Where a robot's main cable bundle enters its cast base from the connector box, the passage needs closing against dust and splashes. The passage is as cast, 176 mm wide and 70 mm high with 20 mm corners, and runs more than 90 mm deep.

The bundle, of ten round cables, is 31.5 mm across and passes 4 mm above the centre of the passage. Its plugs are already on, so nothing can be threaded over its end. The closure sees no load beyond slight movement of the cables, and a fitter should be able to place it by hand without tools or screws. We build 1,500 robots a year, with one each.

The casting's wall is rough and varies a little, so the closure should be soft and oversize. I cut it from 12 mm NBR sheet, thick enough to stand up in the passage without a frame. It is 179 × 73 mm with 21.5 mm corners, 1.5 mm larger than the opening all round, and this squeeze both seals and holds it.

A 31.5 mm hole, 4 mm above the middle, fits the bundle. The plate alone does not close the gaps between the cables: they fill 546 of the hole's 779 mm², and some 230 mm² would stay open to dust and splashes. So the fitter first eases the cables apart and beds them by hand in soft, non-hardening sealing putty, over the plate's full 12 mm, and then puts the plate round them. Putty pressed in afterwards would hardly reach the gaps in the middle of the bundle. It takes about 3 cm³ a robot, of a kind that harms neither NBR nor the cables' jackets, and it gives with the cables when they move. The plate is slit from the hole to its edge so that it can be put round the cables; the squeeze closes the slit again, so it takes no width from the shape. A steel-rule die is enough for a flat piece like this, and no rubber mould has to be paid for.

CAD program (FreeCAD, mm):

```python
"""Spout grommet, drawn lying flat: x runs across the passage, y up it and z along it. The middle of the passage is at x = 0, y = 88."""

import FreeCAD as App
import Part
from FreeCAD import Vector

GROMMET, GROMMET_GRIP = 12, 1.5

SPOUT_Z = 85
SPOUT_WINDOW = (-88, 88, SPOUT_Z - 32, SPOUT_Z + 38, 20)

GROMMETS = {
    "Spout": (SPOUT_WINDOW, (0, 92, 31.5)),
}


def grommet_blank(name):
    """Its slit is closed when fitted, and is left off."""
    (u0, u1, v0, v1, radius), (u, v, d) = GROMMETS[name]
    width = u1 - u0 + 2 * GROMMET_GRIP
    height = v1 - v0 + 2 * GROMMET_GRIP
    body = Part.makeBox(width, height, GROMMET, Vector(u0 - GROMMET_GRIP, v0 - GROMMET_GRIP, 0))
    corners = [e for e in body.Edges if e.BoundBox.ZLength > GROMMET / 2]
    body = body.makeFillet(radius + GROMMET_GRIP, corners)
    hole = Part.makeCylinder(d / 2, GROMMET + 2, Vector(u, v, -1))
    return body.cut(hole)


blank = grommet_blank("Spout")  # the putty between the cables is put in by hand, and is left off

result = blank
Part.show(result)
```
